This is the main structure of a small racing quadcopter; everything else is fixed to it. Datum: centre of the motor pattern, x toward the tail, mm.

- Four motors at (±55, ±65): 17 mm feet, M2 threads on a 12 mm circle, a shaft with a 4 mm clip, reaching 1.8 below the foot. Screw heads flush underneath.
- 40 N up or down at any motor, body held: no permanent bend.
- On each arm, a controller on a 20 × 9 foam pad, centred 31.5 from the motor.
- M2 screws at (±29.5, ±13.5) and (±12.75, ±12.75).
- A 20 × 1 strap round a battery below, at x = 0.
- Camera foot 19.5 × 7.5 at x = −42; plate tongue 8 × 1.8 at x = −51.
- 6.5 mm aerial holes at (34, ±6).
- Upright tail light at x = 49.5 to 51.5: tenons 5 wide, 2.2 deep, up to 2.2 thick, at y = ±10.
- It draws heat from the motors. At most 50 g; 50 a year; low cost.

The 40 N knock and the motor heat point to metal, and the mass limit to aluminium: 6061-T6 sheet, 2.5 mm thick, routed as one H. Five slots leave 25 mm of body width, where bending and twist combine to between 146 and 171 MPa, depending on where the body is held, against a yield of 240 MPa. These are simple sums that leave out the bending of the strips between the slots as the body twists, so a sample must be loaded. The plate comes to about 44 g.

The arms narrow to 11.6 mm, which still carries the 9 mm foam, and widen in long arcs toward the body. Motor pads are 18.5 mm across, with countersunk holes and a 5 mm relief for the shaft clip.

Two slots 21 mm long take the strap. The camera foot sits in a pocket 1 mm deep. The pocket's corners have a radius of 1.1 mm, which a square-cornered foot would foul by 0.1 mm in a pocket of 20 × 8, so the pocket is 20.3 × 8.3 mm, which clears the corners by 0.1 mm. At the tail, two ledges carry closed slots of 7 × 2.4 mm, which accept the thickest tenon and its glue. Four small lugs with eyes stand on the sides.

The blank is anodised before routing, which is cheaper than coating finished plates but leaves the edges bare. Routing also leaves them sharp, and they would cut into the battery strap and the wires that cross them: a note on the drawing has all slots, plain holes and outer edges broken by 0.2 mm on both faces after routing. The model leaves this break out.

CAD program (build123d, mm):

```python
"""Lower plate."""

import math
from build123d import *

MOTOR_X, MOTOR_Y = 55, 65  # motor centres, from the middle of the frame
ARM_SPLAY = 20  # arms, from the y axis
ARMS = {  # corner, turning sense seen from above, angle at which the rotor stands
    "far left": ((-1, 1), 1, -60),
    "far right": ((1, 1), -1, -90),
    "near right": ((1, -1), 1, -20),
    "near left": ((-1, -1), -1, 0),
}
M2_CLEAR = 2.2
SUNK_HEAD_D = 4.5
PLATE_T = 2.5
BODY_HALF_W = 17.5
NOSE_X, NOSE_HALF_W, NOSE_R = -57, 11.5, 2.5
TAIL_X = 49.5
PAD_D = 18.5
PAD_INNER, PAD_OUTER = 175, -38  # angles at which an arm's edges leave its pad
ARM_ROOT_X, ARM_ROOT_R = 23.5, 3
FRONT_ROOT, REAR_ROOT_Y = (47.5, 14), 24  # where the arms' outer edges end
CUTTER_R = 1.1  # inside corners at lugs, ledges and camera pocket; the 2 mm slots end in a radius of 1.0
SLOT_W, SLOT_PITCH = 2, 6
SLOT_FROM, SLOT_TO = 3, 23.5  # long slots, each way from the middle
STRAP_SLOT_L, SHORT_SLOT_FROM = 21, 15  # outer rows; the middle ones take a 20 mm battery strap
STACK_PITCH = 25.5  # flight controller, the standard 25.5 mm square with M2
LUG_X, LUG_W, LUG_OUT, LUG_R = 18, 6, 3.5, 1
LUG_EYE_Y, LUG_EYE_L = 18, 4
CAMERA_SEAT_X, CAMERA_SEAT, CAMERA_SEAT_DEPTH = -42, (8.3, 20.3), 1  # a square-cornered foot of 7.5 x 19.5 clears the corner radii
CAMERA_SLOT_X, CAMERA_SLOT_L = -51, 10
CAMERA_LEAD_X = -35.5
NOSE_HOLE, TAIL_HOLE = (-53, 9.5), (47, 17.5)
AERIAL_HOLE, AERIAL_HOLE_D = (34, 6), 6.5  # SMA bulkhead size
MORTISE_Y, MORTISE_L, MORTISE_W = 10, 7, 2.4  # closed slots for the light bar's tenons, with room for the thickest laminate and its epoxy
LEDGE_W, LEDGE_OUT = 11, 3.5  # the two ledges that it stands on
SHAFT_RELIEF_D = 5
FOOT_PCD = 12  # the standard foot of 13 mm motors, 4 x M2
POST_X = 29.5
POST_Y = 13.5
BAR_T = 2


def arm_place(corner, z=0):
    """On a motor's axis, with x along its arm toward the body."""
    sx, sy = corner
    heading = math.atan2(-sy * math.cos(math.radians(ARM_SPLAY)), -sx * math.sin(math.radians(ARM_SPLAY)))
    return Location((sx * MOTOR_X, sy * MOTOR_Y, z), (0, 0, math.degrees(heading)))


def both_sides(x, y):
    return [(x, y), (x, -y)]


def four_corners(x, y):
    return [(-x, y), (x, y), (x, -y), (-x, -y)]


def corners_at(sketch, points):
    return [sketch.vertices().sort_by_distance((x, y, 0))[0] for x, y in points]


def foot_holes():
    return PolarLocations(FOOT_PCD / 2, 4, 45).local_locations


def motor_screw_places():
    return [arm_place(corner) * hole for corner, _, _ in ARMS.values() for hole in foot_holes()]


def lower_holes():
    return [*four_corners(POST_X, POST_Y), *four_corners(STACK_PITCH / 2, STACK_PITCH / 2),
            *both_sides(*NOSE_HOLE), *both_sides(*TAIL_HOLE), (CAMERA_LEAD_X, 0)]


def along_x(x0, x1, y):
    """A slot as its middle, overall length and angle."""
    return ((x0 + x1) / 2, y), abs(x1 - x0), 0


def long_slots():
    return [along_x(s * SLOT_FROM, s * SLOT_TO, row * SLOT_PITCH) for s in (-1, 1) for row in (-1, 0, 1)]


def mortises():
    return [(middle, MORTISE_L, 90) for middle in both_sides(TAIL_X + BAR_T / 2, MORTISE_Y)]


def lower_slots():
    slots = long_slots()
    for y in (-2 * SLOT_PITCH, 2 * SLOT_PITCH):
        slots += [along_x(-SLOT_TO, -SHORT_SLOT_FROM, y), ((0, y), STRAP_SLOT_L, 0), along_x(SHORT_SLOT_FROM, SLOT_TO, y)]
    slots += [(eye, LUG_EYE_L, 0) for eye in four_corners(LUG_X, LUG_EYE_Y)]
    return slots + [((CAMERA_SLOT_X, 0), CAMERA_SLOT_L, 90)]


def lower_outline():
    with BuildSketch() as outline:
        with BuildLine():
            for sx, root in ((-1, FRONT_ROOT), (1, (TAIL_X, REAR_ROOT_Y))):
                rim = [Vector(MOTOR_X, MOTOR_Y) + Vector(PAD_D / 2, 0).rotate(Axis.Z, a) for a in (PAD_INNER, 90, PAD_OUTER)]
                pad = ThreePointArc(*[(sx * p.X, p.Y) for p in rim])
                TangentArc(pad @ 0, (sx * ARM_ROOT_X, BODY_HALF_W), tangent=-(pad % 0))
                TangentArc(pad @ 1, (sx * root[0], root[1]), tangent=pad % 1)
            Line((-ARM_ROOT_X, BODY_HALF_W), (ARM_ROOT_X, BODY_HALF_W))
            Polyline((-FRONT_ROOT[0], FRONT_ROOT[1]), (NOSE_X, NOSE_HALF_W), (NOSE_X, 0), (TAIL_X, 0), (TAIL_X, REAR_ROOT_Y))
        make_face()
        mirror(about=Plane.XZ)
        fillet(corners_at(outline, both_sides(NOSE_X, NOSE_HALF_W)), NOSE_R)
        fillet(corners_at(outline, four_corners(ARM_ROOT_X, BODY_HALF_W) + both_sides(-FRONT_ROOT[0], FRONT_ROOT[1])), ARM_ROOT_R)
        with Locations((-LUG_X, 0), (LUG_X, 0)):
            RectangleRounded(LUG_W, 2 * (BODY_HALF_W + LUG_OUT), LUG_R)
        fillet(corners_at(outline, four_corners(LUG_X - LUG_W / 2, BODY_HALF_W) + four_corners(LUG_X + LUG_W / 2, BODY_HALF_W)), CUTTER_R)
        with Locations(*both_sides(TAIL_X, MORTISE_Y)):
            RectangleRounded(2 * LEDGE_OUT, LEDGE_W, LUG_R)
        fillet(corners_at(outline, both_sides(TAIL_X, MORTISE_Y - LEDGE_W / 2) + both_sides(TAIL_X, MORTISE_Y + LEDGE_W / 2)), CUTTER_R)
    return outline.sketch


outline = lower_outline()
with BuildPart() as plate:
    with BuildSketch():
        add(outline)
        for slots, width in ((lower_slots(), SLOT_W), (mortises(), MORTISE_W)):
            for middle, length, angle in slots:
                with Locations(middle):
                    SlotOverall(length, width, rotation=angle, mode=Mode.SUBTRACT)
    extrude(amount=PLATE_T)  # drawing note: break slots, plain holes and outer edges by 0.2 on both faces after routing
    with BuildSketch(Plane.XY.offset(PLATE_T)):
        with Locations((CAMERA_SEAT_X, 0)):
            RectangleRounded(*CAMERA_SEAT, CUTTER_R)
    extrude(amount=-CAMERA_SEAT_DEPTH, mode=Mode.SUBTRACT)
    with Locations(*lower_holes()):
        Hole(M2_CLEAR / 2)
    with Locations(*both_sides(*AERIAL_HOLE)):
        Hole(AERIAL_HOLE_D / 2)
    with Locations(*four_corners(MOTOR_X, MOTOR_Y)):
        Hole(SHAFT_RELIEF_D / 2)
    with Locations(*[place * Rot(X=180) for place in motor_screw_places()]):
        CounterSinkHole(M2_CLEAR / 2, SUNK_HEAD_D / 2, counter_sink_angle=90)

result = plate.part
```
